Large waste slides down a chute at the end of a screen, and this is the chute's side plate on the left, as seen from the conveyor that takes the waste. Lengths run down the 40 degree slope from the last rotor's axis. The plate stands square on the chute's floor. The floor's edge is straight to 410 mm, then turns inward by 33 degrees and ends at 805 mm. At its upper end the plate meets an upright flange, 283 mm horizontally from the axis. A dust curtain hangs at that flange down to 205 mm above the axis. Lumps of up to 100 kg rub along the plate, in a damp hall. The yearly number is 20.

Waste rubs along the inside, so I want no seam where the chute turns in. The plate is one piece of S235, 6.35 mm thick, laser cut and bent once by 33 degrees, with an 8 mm inside radius.

Its upper edge is cut at 50 degrees to the floor. It then stands upright on the sloping chute and lies along the flange for welding.

The plate is 275 mm high at the flange, where its top corner comes about 120 mm above the axis and stays clear of the curtain. Past the bend the top edge falls to 170 mm at the lip, and the corner there is rounded to 60 mm.

The inward turn has a price: a flat, sticky lump can hang on it until the next one pushes it along. Paint follows after the chute is welded.

The model, in FreeCAD:

```python
"""Left cheek, drawn as if the chute's floor lay level.

x runs down the slope from the last rotor's axis, y up square from the floor, z out of the chute.
"""

import FreeCAD as App
import Part
from FreeCAD import Vector
from math import cos, hypot, radians, sin, tan

PLATE = 9.53
LIGHT = 6.35
HALF_L = 2020
CHAIN_PITCH = 31.75
ROTORS = 11
PITCH = 11 * CHAIN_PITCH
ROTOR_Y = [(k - ROTORS // 2) * PITCH for k in range(ROTORS)]
CHUTE_SLOPE = 40
FOLD_AT = 410
LIP_AT = 805
CHUTE_TAPER = 33
CHEEK_H = 275
NOSE_H = 170
NOSE_R = 60
LIGHT_R = 8  # inside bend radius
END_Y = HALF_L + PLATE  # outer face of the end flanges


def cheek_line(side):
    return [(0, 0), (FOLD_AT, 0), (LIP_AT, side * (LIP_AT - FOLD_AT) * tan(radians(CHUTE_TAPER)))]


def prism(points, direction):
    return Part.Face(Part.makePolygon(points + points[:1])).extrude(direction)


def fillet_nearest(shape, point, radius):
    edge = min(shape.Edges, key=lambda e: e.CenterOfMass.distanceToPoint(point))
    return shape.makeFillet(radius, [edge])


side = -1

line, slope, taper = cheek_line(side), radians(CHUTE_SLOPE), radians(CHUTE_TAPER)
back = (END_Y + ROTOR_Y[0]) / cos(slope)  # its back edge is upright, at the end flange
wing = App.Placement(Vector(FOLD_AT, 0, 0), App.Rotation(Vector(0, 1, 0), -side * CHUTE_TAPER))
lip_z = line[-1][1]
length, start = hypot(LIP_AT - FOLD_AT, lip_z), LIGHT

# folded strip, with the bend rounded inside and outside
half = LIGHT / 2
miter = half * tan(taper / 2)
outer_z, inner_z = -side * half, side * half
plate = prism(
    [
        Vector(0, 0, outer_z),
        Vector(FOLD_AT + miter, 0, outer_z),
        Vector(LIP_AT + half * sin(taper), 0, lip_z + outer_z * cos(taper)),
        Vector(LIP_AT - half * sin(taper), 0, lip_z + inner_z * cos(taper)),
        Vector(FOLD_AT - miter, 0, inner_z),
        Vector(0, 0, inner_z),
    ],
    Vector(0, CHEEK_H, 0),
)
plate = fillet_nearest(plate, Vector(FOLD_AT + miter, CHEEK_H / 2, outer_z), LIGHT_R + LIGHT)
plate = fillet_nearest(plate, Vector(FOLD_AT - miter, CHEEK_H / 2, inner_z), LIGHT_R)

# sloping back edge
plate = plate.cut(prism(
    [
        Vector(0, 0, -LIGHT),
        Vector(back, 0, -LIGHT),
        Vector(back - CHEEK_H * tan(slope), CHEEK_H, -LIGHT),
        Vector(0, CHEEK_H, -LIGHT),
    ],
    Vector(0, 0, 2 * LIGHT),
))

# wing falling to a rounded nose
above_wing = prism(
    [
        Vector(start, CHEEK_H, -LIGHT),
        Vector(length, NOSE_H, -LIGHT),
        Vector(2 * length, NOSE_H, -LIGHT),
        Vector(2 * length, CHEEK_H, -LIGHT),
    ],
    Vector(0, 0, 2 * LIGHT),
)
above_wing.Placement = wing
plate = plate.cut(above_wing)
nose = wing.multVec(Vector(length, NOSE_H, 0))
result = fillet_nearest(plate, nose, NOSE_R)
Part.show(result)
```
